Each of a drone's four flaps is turned by a pushrod through a small lever under the wing. We need 80 levers a year, one shape for left and right. Origin: the flap's hinge axis; x forward, y up, mm.

The rod's pin, 2 in diameter, must sit at (0, −12) to match the servo's arm. The rod ends in a fork with a slot 2 wide and 4.5 deep from the pin. The lever's root sits in a slot in the nylon flap, 1.8 wide, from x −10.15 to −1.85, closed on top at y 0. The flap's underside is about 4 below the axis. A 2 mm hinge pin lies on the axis itself.

The servo can give 0.5 N m at its peak, and the flap turns 20° each way. Play at the pin shows directly as flap flutter, so keep it small. Snow and rain.

At 12 mm of lever the peak torque becomes 0.5 / 0.012 = 42 N on the pin. Sheet 1.5 mm thick fits both slots, with 0.25 mm a side in the fork and 0.15 mm a side for adhesive in the flap. Laser-cut 6061-T6 needs no tool, and a flat piece simply turns over for the other wing.

The root is a tab 8 mm long that starts 2 mm behind the axis and so clears the hinge pin. From there the back edge slants down to the eye, so the lever is widest where the moment is greatest. The narrowest part of the arm, square to that slanting edge, is 3.1 mm wide, and its middle lies 1.7 mm above the pin: 42 × 1.7 / 2.4 mm³ = 30 MPa in bending, far below yield.

A laser-cut hole is too rough for a bearing, so the eye is drilled and reamed to 2.05 mm. It is masked while the rest is anodised against the weather, to keep that size.

The part in CadQuery (millimetres):

```python
"""Flap horn. x runs forward from the hinge, y upward."""

import cadquery as cq

PIN_FREE = 2.05
ARM_R, ARM_T = 12, 1.5  # arm and horn stand in the rod's plane
HORN_W, HORN_TOP, HORN_AT, EYE_R = 8, 0, -2, 2.6

horn = (
    cq.Workplane("XY")
    .moveTo(0, EYE_R - ARM_R)
    .lineTo(HORN_AT, EYE_R - ARM_R)
    .lineTo(HORN_AT, HORN_TOP)
    .lineTo(HORN_AT - HORN_W, HORN_TOP)
    .lineTo(HORN_AT - HORN_W, -4)
    .lineTo(HORN_AT, -ARM_R - EYE_R)
    .lineTo(0, -ARM_R - EYE_R)
    .threePointArc((EYE_R, -ARM_R), (0, EYE_R - ARM_R))
    .close()
    .moveTo(0, -ARM_R)
    .circle(PIN_FREE / 2)
    .extrude(ARM_T)
)

result = horn
```
